An encoder at the back of a servo motor needs a lid that keeps out dust and water jets (IP65) and is earthed through the metal it sits on. Datums are the end shield's rear face and the shaft axis. The encoder is 36.5 mm in diameter and reaches 24 mm behind that face, with a plug at its side out to 25 mm radius. The shield offers blind M3 threads, 7 mm deep, at (29.8, 2.6), (2.6, 29.8) and the two points opposite; its outline is a 68 mm round with 27 mm flats at 35 mm and a 57 mm wide pad on top. A rubber sheet of 1.4 to 1.6 mm lies between and wants 15 to 30% squeeze. The lid may end up to 35 mm behind the face; 10,000 are needed a year.

A plain cup with no side openings suits an open-and-shut casting die, so the cover is A380 with 1 degree of draft outside and 2 inside. It ends 30 mm behind the shield and leaves 3.5 mm over the encoder.

Screw torque should not decide how far the rubber is squeezed. Four lands stand 1.15 mm proud of the gasket face and stop on the shield, which squeezes the sheet by 18 to 28%. They are machined with that face and stay bare of paint, so they also earth the cover.

Four bosses run the full depth for M3 x 30 screws. Heads sink into 5.5 mm counterbores, and 5.5 mm of thread engages. The walls are 3.2 mm at the mouth of the round part, and the end is 2.5 mm. A 2.4 mm flange follows the shield's outline with its pad; behind it the flats step in by 0.5 mm.

The part in build123d (millimetres):

```python
"""Cover."""

import math
from build123d import *

FRAME = 70
HALF = FRAME / 2
CORE_D = 68  # the round body between the four flats
NARROW_FLAT = 27
EDGE_R = 1
DRAFT, CAST_R = 2, 0.8
SHIELD_Z, SHIELD_L = 133, 31
END_Z = 194
M3_CLEAR = 3.4
PAD_W = 57
ROOM_D = 61.6
ROOM_W = 44
ROOM_TOP = 30
PORT_X = 14
PORT_SCREWS = 19.8  # flange of an M23 connector
GASKET_GAP = 1.15
LAND_W = 7
LAND_R = 31.8
COVER_Z = SHIELD_Z + SHIELD_L + GASKET_GAP
COVER_L = END_Z - COVER_Z
COVER_FLANGE_T, COVER_DRAFT = 2.4, 1
COVER_FLAT, COVER_STEP = 23, 0.5  # behind its flange the cover's flats are narrower, and step in
COVER_WALL = 2.5
COVER_SCREW_R, COVER_SCREW_ASIDE = 29.8, 2.6  # off the middle, to clear other screws and lugs in the end shield
COVER_SCREWS = [(way * x, way * y) for way in (1, -1) for x, y in ((COVER_SCREW_R, COVER_SCREW_ASIDE), (COVER_SCREW_ASIDE, COVER_SCREW_R))]
COVER_BOSS_D, COUNTERBORE_D, COUNTERBORE_L = 7.2, 6.2, 5.5


def drafted(height, angle=DRAFT):
    return height * math.tan(math.radians(angle))


def tapered(outline, z, height, angle=DRAFT):
    """A prism from the level z, up or down by height, that narrows by the draft angle."""
    base = Plane((0, 0, z), z_dir=(0, 0, math.copysign(1, height)))
    with BuildPart() as prism:
        extrude(Plane.XY.offset(z) * outline, abs(height), dir=base.z_dir)
        draft(prism.faces() - prism.faces().filter_by(Plane.XY), base, angle)
    return prism.part


def flats(width, core_d=0, root_r=EDGE_R, half=HALF):
    """The frame's section: four flats of that width, on a round core."""
    with BuildSketch() as frame:
        with PolarLocations(0, 4):
            Polygon((0, -width / 2 - drafted(half)), (half, -width / 2), (half, width / 2), (0, width / 2 + drafted(half)), align=None)
        if core_d:
            Circle(core_d / 2)
        fillet(frame.vertices().filter_by(lambda v: math.hypot(v.X, v.Y) < half), root_r)
        fillet(frame.vertices().filter_by(lambda v: abs(math.hypot(v.X, v.Y) - math.hypot(half, width / 2)) < 0.01), EDGE_R)
    return frame.sketch


def pad_outline():
    """The section of the end shield, with the pad on top."""
    with BuildSketch() as outline:
        add(flats(NARROW_FLAT, CORE_D))
        RectangleRounded(PAD_W, HALF, EDGE_R, align=(Align.CENTER, Align.MIN))
    return outline.sketch


def room_outline(under_pad, boss_d=COVER_BOSS_D):
    """The room inside end shield and cover, between the bosses of the cover screws. Under the pad, which is in the end shield only, the top boss also takes two screws of the power connector that stands on the pad."""
    top_x, top_y = COVER_SCREWS[1]
    rib = (PORT_SCREWS / 2 - PORT_X, top_y)
    bosses = [*COVER_SCREWS, rib] if under_pad else COVER_SCREWS
    with BuildSketch() as room:
        Circle(ROOM_D / 2)
        if under_pad:
            with Locations((0, ROOM_TOP)):
                Rectangle(FRAME, HALF, align=(Align.CENTER, Align.MIN), mode=Mode.SUBTRACT)
                RectangleRounded(ROOM_W, ROOM_TOP, 5, align=(Align.CENTER, Align.MAX))
            with Locations(rib):
                Rectangle(top_x - rib[0], boss_d, align=(Align.MIN, Align.CENTER), mode=Mode.SUBTRACT)
        with Locations(*bosses):
            Circle(boss_d / 2, mode=Mode.SUBTRACT)
        fillet(room.vertices().filter_by(lambda v: any(abs(math.dist((v.X, v.Y), at) - boss_d / 2) < 0.01 and math.hypot(v.X, v.Y) > ROOM_TOP - 0.01 for at in bosses)), 2)
    return room.sketch


def cover_lands(play=0):
    with BuildSketch() as lands:
        for i, (x, y) in enumerate(COVER_SCREWS):
            with Locations(Pos(x, y) * Rot(0, 0, 90 * i) * Pos(LAND_R - play - COVER_SCREW_R, 0)):
                Rectangle(HALF - LAND_R + 2 * play, LAND_W + 2 * play, align=(Align.MIN, Align.CENTER))
    return lands.sketch


def cover_body(stock=0):
    """The outside of the cover; its gasket face lies on z = 0."""
    with BuildPart() as body:
        add(tapered(flats(COVER_FLAT, CORE_D, half=HALF - COVER_STEP), -stock, COVER_L + stock, COVER_DRAFT))
        fillet(body.faces().sort_by(Axis.Z)[-1].edges(), 0.4)
        add(tapered(pad_outline(), -stock, COVER_FLANGE_T + stock, COVER_DRAFT))
        with Locations(*[(x, y, COVER_L) for x, y in COVER_SCREWS]):
            Cone(COUNTERBORE_D / 2 - drafted(COUNTERBORE_L), COUNTERBORE_D / 2, COUNTERBORE_L, align=(Align.CENTER, Align.CENTER, Align.MAX), mode=Mode.SUBTRACT)
    return body.part


def cover_room(stock=0):
    with BuildPart() as room:
        add(tapered(room_outline(False, COVER_BOSS_D + 0.8), -stock, COVER_L - COVER_WALL + stock))
        fillet(room.faces().sort_by(Axis.Z)[-1].edges(), CAST_R)
    return room.part


lands = cover_lands()
with BuildPart() as cover:
    add(cover_body())
    extrude(lands, GASKET_GAP, dir=(0, 0, -1))
    add(cover_room(), mode=Mode.SUBTRACT)
    with Locations(*COVER_SCREWS):
        Cylinder(M3_CLEAR / 2, 2 * COVER_L, mode=Mode.SUBTRACT)

result = cover.part
```
